This screw works a wire clamp by pressing on a fixed brass tongue and pulling a threaded cage up around it. Heights count from the tongue's top face.
- Cage thread: M3 x 0.5, in a roof 1.45 mm thick. The roof's underside is at 0.2 mm when open and 3.8 mm when fully closed.
- A fixed plastic rim with a 4.2 mm bore, underside at 9.6 mm, keeps the screw in. Below it there is room 4.9 mm wide.
- A 0.8 x 4 mm screwdriver blade reaches through the rim and applies 0.6 Nm; axial force reaches 1,400 N.
- Unscrewing must push the cage fully open. After that, further turning must do no harm to the plastic parts.
- 2.4 million a year, in dry indoor panels.

The two ends of the cage's travel fix the length. Closed, the roof's top is at 5.25 mm, so the thread runs to 6.0 mm and the head starts at 6.5 mm, clear of the roof. A 2 mm head brings the total to 8.5 mm, which leaves 1.1 mm of lift below the rim.

That lift frees the screw. The first 0.8 mm is a plain 2.3 mm point. With the head against the rim, the thread starts at 1.1 + 0.8 = 1.9 mm, above the open roof's top at 1.65 mm, so the screw just spins. Pressed down again, it has 0.85 mm of thread to catch. The rim alone pushes the cage only to 1.9 - 1.65 = 0.25 mm short of fully open; the blade, pressed down as it turns, pushes it the rest of the way.

The head is 4.6 mm wide: too big for the rim, small enough for the room below. Its slot is 0.9 mm wide and 1 mm deep. A slot of 0.8 mm would leave the 0.8 mm blade no clearance to enter; this one leaves 0.1 mm. Its limits are 0.86 and 1.0 mm, as is usual for M3, so even the narrowest leaves 0.06 mm. I have it cold headed and thread rolled in boron steel, tempered to class 8.8 and zinc plated. At 1,400 N the point carries 1,400 / 4.15 = 337 MPa.

CAD program (FreeCAD, mm):

```python
"""Clamp screw. Slotted M3 clamp screw; origin at the tip of its plain point. It spins free when lifted until only this point is in the open cage's roof"""

import FreeCAD as App
import Part
from FreeCAD import Vector

THREAD = 3
SCREW_L = 6.5
HEAD_D = 4.6
HEAD_H = 2
DRIVE_SLOT = (0.9, 1)  # width 0.86 to 1.0, for a 0.8 blade; depth
POINT_D = 2.3
POINT_L = 0.8

point = Part.makeCylinder(POINT_D / 2, POINT_L - 0.3)
shoulder = Part.makeCone(POINT_D / 2, THREAD / 2, 0.3, Vector(0, 0, POINT_L - 0.3))
shank = Part.makeCylinder(THREAD / 2, SCREW_L - POINT_L, Vector(0, 0, POINT_L))

head = Part.makeCylinder(HEAD_D / 2, HEAD_H, Vector(0, 0, SCREW_L))
head = head.makeFillet(0.2, [e for e in head.Edges if isinstance(e.Curve, Part.Circle)])

screw = point.multiFuse([shoulder, shank, head]).removeSplitter()

slot = Part.makeBox(HEAD_D + 2, DRIVE_SLOT[0], 2 * DRIVE_SLOT[1],
                    Vector(-HEAD_D / 2 - 1, -DRIVE_SLOT[0] / 2, SCREW_L + HEAD_H - DRIVE_SLOT[1]))
screw = screw.cut(slot)

result = screw
Part.show(result)
```
